This part closes the lower end of a router's vertical axis and sets where its guides stand. Measure everything from the lead screw's axis.

- Screw: runs in a flanged ball bearing, 8 x 16 x 5 mm, flange 18 x 1.1 mm. It can push up with 180 N, and the flange must take that from below.
- Guide rods: two, 10 mm, 22 mm to either side, ends tapped M4. They are 157 mm long, and the body is 150 mm high between its two end plates, so each plate takes half the difference.
- Back plate: 78 mm wide and 7.94 mm thick, mid-plane 24.5 mm behind. Its edge has M4 threads at 12 mm to either side, and 3 mm dowels at 22 mm that stand out 3 mm.
- In front, a 52 mm spindle passes up and down with its back 13 mm from the axis.

1,000 a year, assembled without hand fitting.

The rods and the screw must stay parallel, so the accuracy lies between three seats. I mill the plate from 6.35 mm 6061-T6 and cut the bearing's bore and both rod seats in one set-up.

The bore is 15.985 mm, a light press on the bearing. A 1.1 mm recess underneath takes the flange, so the screw's upward push goes into solid plate. The rod seats are 10.03 mm wide and 3.5 mm deep, with M4 clearance holes through them.

One dowel has a round hole and the other a slot 1 mm longer, so small errors in their spacing cannot jam the plate.

It is 78 mm wide like the back plate, and its front edge is 12 mm ahead of the axis, which leaves the spindle 1 mm. With 180 N acting 20.6 mm from the back plate, the stress is 180 x 20.6 / (78 x 6.35² / 6) = 7 N/mm².

The model, in FreeCAD:

```python
"""Z bottom plate, drawn upside down: its lower face lies on z = 0. The lead screw's axis is at x = 0, y = -60, and the back plate lies toward +y."""

import FreeCAD as App
import Part
from FreeCAD import Vector

CLEAR = {2.5: 2.7, 3: 3.4, 4: 4.5, 5: 5.5}
LEAD_IN = 0.4
PLATE = 6.35
MODULE = 20
WHEEL_HUB = 9
SHORT_SPACER = 7
BEAM_Y = -10
CARRIAGE_GAP = WHEEL_HUB / 2 + SHORT_SPACER - MODULE / 2
BODY_W = 78
BACK_T = 7.94
BACK_Y = BEAM_Y - MODULE - CARRIAGE_GAP
BACK_MID = BACK_Y - BACK_T / 2
BODY_FRONT = -72
BODY_ROUND = 2
BOTTOM_SCREW_X = 12
DOWEL_D, DOWEL_L, DOWEL_IN, DOWEL_X = 3, 8, 5, 22  # two in each end of the back plate locate the end plates
DOWEL_FIT, DOWEL_SLOT, DOWEL_DRILL = 0.02, 1, 2.8  # tight in the back plate and free in an end plate, where one hole is a slot
SCREW_Y, ROD_X, ROD_D, ROD_SINK = -60, 22, 10, 3.5
Z_BEARING = dict(bore=8, outside=16, width=5, flange=18, flange_t=1.1)  # F688ZZ
SEAT_FIT = 0.015
ZP = Vector(0, 0, 1)
ZN = Vector(0, 0, -1)


def hole(shape, d, depth, origin, into=ZN):
    """Cut a flat-bottomed hole from origin into the shape."""
    return shape.cut(Part.makeCylinder(d / 2, depth, origin, into))


def seat(shape, d, depth, origin, into=ZN):
    """Cut a bore with a lead-in from origin into the shape."""
    shape = hole(shape, d, depth, origin, into)
    return shape.cut(Part.makeCone(d / 2 + LEAD_IN, d / 2, LEAD_IN, origin, into))


def slot(length, d, depth, origin):
    """A slot along x, length between its end centres, that rises from origin."""
    x, r = length / 2, d / 2
    wire = Part.Wire([
        Part.LineSegment(Vector(-x, -r, 0), Vector(x, -r, 0)).toShape(),
        Part.Arc(Vector(x, -r, 0), Vector(x + r, 0, 0), Vector(x, r, 0)).toShape(),
        Part.LineSegment(Vector(x, r, 0), Vector(-x, r, 0)).toShape(),
        Part.Arc(Vector(-x, r, 0), Vector(-x - r, 0, 0), Vector(-x, -r, 0)).toShape(),
    ])
    return Part.Face(wire).extrude(Vector(0, 0, depth)).translated(origin)


def end_plate_blank(rear):
    blank = Part.makeBox(BODY_W, rear - BODY_FRONT, PLATE, Vector(-BODY_W / 2, BODY_FRONT, -PLATE))
    corners = [e for e in blank.Edges if e.BoundBox.ZLength > PLATE / 2]
    return blank.makeFillet(BODY_ROUND, corners)


def end_plate(rear, screw_x):
    """A plate of the Z body, its outer face on z = 0: seats for the screw's bearing and, in the inner face, for the rods and the dowels."""
    plate = end_plate_blank(rear)
    screw = Vector(0, SCREW_Y, 0)
    plate = hole(plate, Z_BEARING["outside"] - SEAT_FIT, PLATE, screw)
    plate = hole(plate, FLANGE_RECESS, Z_BEARING["flange_t"], screw)
    mouth = Z_BEARING["outside"] / 2 + Z_BEARING["flange_t"] + LEAD_IN
    plate = plate.cut(Part.makeCone(mouth, 0, mouth, screw, ZN))
    for side in (-1, 1):
        for x, y in ((side * screw_x, BACK_MID), (side * ROD_X, SCREW_Y)):
            plate = hole(plate, CLEAR[4], PLATE, Vector(x, y, 0))
        plate = seat(plate, ROD_SEAT, ROD_SINK, Vector(side * ROD_X, SCREW_Y, -PLATE), ZP)
    dowel = Vector(-DOWEL_X, BACK_MID, -PLATE)
    plate = hole(plate, DOWEL_SEAT, DOWEL_SINK, dowel, ZP)
    plate = hole(plate, DOWEL_DRILL, DOWEL_SINK + 1, dowel, ZP)
    return plate.cut(slot(DOWEL_SLOT, DOWEL_SEAT, DOWEL_SINK, Vector(DOWEL_X, BACK_MID, -PLATE)))


FLANGE_RECESS = Z_BEARING["flange"] + 0.5
ROD_SEAT = ROD_D + 0.03
DOWEL_SEAT, DOWEL_SINK = DOWEL_D + DOWEL_FIT, DOWEL_L - DOWEL_IN + 0.5

result = end_plate(BACK_Y, BOTTOM_SCREW_X)
Part.show(result)
```
